A servo motor's stator has twelve radial teeth, each 3.8 mm wide and ending at a radius of 26.1 mm, and needs an outer ring that joins them magnetically and carries 1.91 N m into an aluminium housing. The ring is a 24 mm stack of 48 sheets, 960,000 a year, dropped over the teeth at 200 °C; coil formers 10.6 mm wide reach out to radius 25.3 behind each tooth. The housing has a 56 H7 bore with a groove 2.8 mm wide, at 22 degrees from the first tooth and 29.4 mm deep from the axis, and runs up to 80 K above room temperature.

Each sheet is stamped from 0.5 mm M400-50A. A tooth's flux splits both ways, so the ring needs half of 3.8 mm, or 1.9 mm. Behind the tooth's notch it has at least 1.90 mm, and behind the formers at least 2.0 mm.

The notch floors lie at 26.085 mm, 0.015 mm tight on each tip. At 200 °C the ring grows by about 0.055 mm in radius and drops over freely. Flats 11 mm wide at radius 25.45 clear the formers.

The outside is 56.09 mm, 0.09 mm tight at most in the housing. An 80 K rise takes about 0.05 mm of that and the bore's tolerance up to 0.03 mm, so friction can't be trusted with the torque. A tab 2.4 mm wide reaches to radius 28.7 in the groove and takes the 68 N at peak.

The part in CadQuery (millimetres):

```python
"""Yoke lamination."""

from math import cos, hypot, radians, sin
import cadquery as cq

STATOR_D = 56
SHRINK_FIT = 0.09
YOKE_FLAT, YOKE_FLAT_W = 25.45, 11  # the flat behind each bobbin
REGISTER_D = 53  # rear bore of the housing; the stator stops on its shoulder
GROOVE_ANGLE = 22
TAB_W = 2.4
TAB_END = 28.7
SHEET_T = 0.5
TEETH = 12
TOOTH_W = 3.8
TOOTH_TIP = 26.1
PUNCH_R = 0.25
TOOTH_FIT, TOOTH_PLAY = 0.015, 0.08  # the yoke is shrunk onto the teeth's tips and clears their flanks


def around(corners, count):
    """The corners of one sector, repeated round the axis."""
    turns = [radians(360 * k / count) for k in range(count)]
    return [(x * cos(a) - y * sin(a), x * sin(a) + y * cos(a)) for a in turns for x, y in corners]


def tab(width, end, radius):
    """A tab that enters the housing's groove, from inside the bore outward."""
    start = REGISTER_D / 2 - 1
    return (
        cq.Workplane("XY")
        .box(end - start, width, SHEET_T, centered=(False, True, False))
        .translate((start, 0, 0))
        .edges("|Z and >X")
        .fillet(radius)
        .rotate((0, 0, 0), (0, 0, 1), GROOVE_ANGLE)
    )


def yoke_inside():
    """The inside of the yoke: a flat behind each bobbin, notched for the tooth."""
    half, tip, end = TOOTH_W / 2 + TOOTH_PLAY, TOOTH_TIP - TOOTH_FIT, YOKE_FLAT_W / 2
    corners = [(YOKE_FLAT, -end), (YOKE_FLAT, -half), (tip, -half), (tip, half), (YOKE_FLAT, half), (YOKE_FLAT, end)]

    def at_flat_end(edge):
        center = edge.Center()
        return abs(hypot(center.x, center.y) - hypot(YOKE_FLAT, end)) < 0.01

    return (
        cq.Workplane("XY")
        .polyline(around(corners, TEETH))
        .close()
        .extrude(SHEET_T)
        .edges("|Z")
        .filter(lambda edge: not at_flat_end(edge))
        .fillet(PUNCH_R)
        .edges("|Z")
        .filter(at_flat_end)
        .fillet(2)
    )


result = (
    cq.Workplane("XY")
    .circle((STATOR_D + SHRINK_FIT) / 2)
    .extrude(SHEET_T)
    .union(tab(TAB_W, TAB_END, PUNCH_R))
    .cut(yoke_inside())
)
```
